- Scale access steps on the left of a model wheel loader, below where a driver would climb up.
- Datum: x forward from midway between the axles, y left from the centre plane, z up from the ground; mm.
- They mount on the flat outer face of a side box at y 66. The face spans x -30 to -2.5 and z 51 to 104. Its two pilot holes for 2.2 tapping screws are at x -14, z 64 and 82.
- At full steering lock the front fender sweeps the space ahead of x -8, out to y 90. The rear tyre begins at x -61.
- No working load, but stones and hands knock them: allow 10 N on a step.
- Dust and sunlight; black.
- 5 a year.

With four treads, two stringers and a back plate, this would be many small pieces if fabricated. Printed in black nylon powder it is one, and needs no mould for five a year.

The steps end at x -9, just behind the fender's sweep, and reach out to y 86. Treads lie at 37, 53, 72 and 91 mm above the ground. Each is 1.6 mm thick with three ribs 0.5 mm high for a tread pattern.

Both stringers and the back plate are also 1.6 mm. The lowest tread spans 27.8 mm and is 12 mm deep. With 10 N in its middle it sees 70 N mm, or 14 MPa, which nylon bears. Two 2.5 mm holes in the back plate take the tapping screws. A small angled wing stands at the top rear corner.

The model, in build123d:

```python
"""Left steps."""

from math import radians, sin, tan
from build123d import *

STEP_SCREWS = [(-14, 64), (-14, 82)]
BOX_OUT = 66
BOX_TOP = 104
ADD = Mode.ADD
CUT = Mode.SUBTRACT
FORE = (1, 0, 0)
LEFT = (0, 1, 0)
UP = (0, 0, 1)


def outline(*corners):
    """A face through corners (u, v), or (u, v, radius) where the corner is rounded."""
    points, ends, edges = [Vector(*c[:2]) for c in corners], [], []
    for k, corner in enumerate(corners):
        here = points[k]
        back, on = (points[k - 1] - here).normalized(), (points[(k + 1) % len(points)] - here).normalized()
        radius, half = corner[2] if len(corner) > 2 else 0, radians(back.get_angle(on)) / 2
        run = radius / tan(half)
        ends.append((here + back * run, here + (back + on).normalized() * (radius / sin(half) - radius) if radius else None, here + on * run))
    for k, (start, middle, end) in enumerate(ends):
        if middle is not None:
            edges.append(Edge.make_three_point_arc(start, middle, end))
        if (ends[(k + 1) % len(ends)][0] - end).length > 1e-6:
            edges.append(Edge.make_line(end, ends[(k + 1) % len(ends)][0]))
    return Face(Wire(edges))


def rect(u0, u1, v0, v1, radius=0):
    return outline((u0, v0, radius), (u1, v0, radius), (u1, v1, radius), (u0, v1, radius))


def discs(centres, d):
    return [Face(Wire.make_circle(d / 2, Plane((u, v, 0)))) for u, v in centres]


def pad(plane, way, sketch, start, end, mode):
    for_each = sketch if isinstance(sketch, list) else [sketch]
    extrude([Location(Vector(way) * start) * (plane * face) for face in for_each], amount=end - start, dir=way, mode=mode)


def plan(sketch, z0, z1, mode=ADD):
    """Extrudes a sketch drawn in (x, y)."""
    pad(Plane.XY, UP, sketch, z0, z1, mode)


def side(sketch, y0, y1, mode=ADD):
    """Extrudes a sketch drawn in (x, z)."""
    pad(Plane.XZ, LEFT, sketch, y0, y1, mode)


def front(sketch, x0, x1, mode=ADD):
    """Extrudes a sketch drawn in (y, z)."""
    pad(Plane.YZ, FORE, sketch, x0, x1, mode)


stringer = outline((BOX_OUT, 96), (76, 96, 1), (86, 54, 1), (84, 52), (84, 37, 1), (72, 37, 1), (72, 54), (BOX_OUT, 56))
with BuildPart() as part:
    front(stringer, -10.6, -9)
    front(stringer, -40, -38.4)
    side(rect(-40, -9, 56, 96), BOX_OUT, BOX_OUT + 1.6)
    for z, inner, outer in ((37, 72, 84), (53, 68, 85), (72, BOX_OUT, 81), (91, BOX_OUT, 76.5)):
        plan(rect(-39, -10, inner, outer), z, z + 1.6)
        plan([rect(-39, -10, outer - 1.2 - 2.6 * k, outer - 2.6 * k) for k in range(3)], z + 1.6, z + 2.1)
    plan(outline((-38.4, 50), (-38.4, 79), (-46, 79), (-46, 77.4), (-40, 77.4), (-40, 50)), 86, BOX_TOP)
    side(discs(STEP_SCREWS, 2.5), BOX_OUT, BOX_OUT + 1.6, CUT)

result = part.part
```
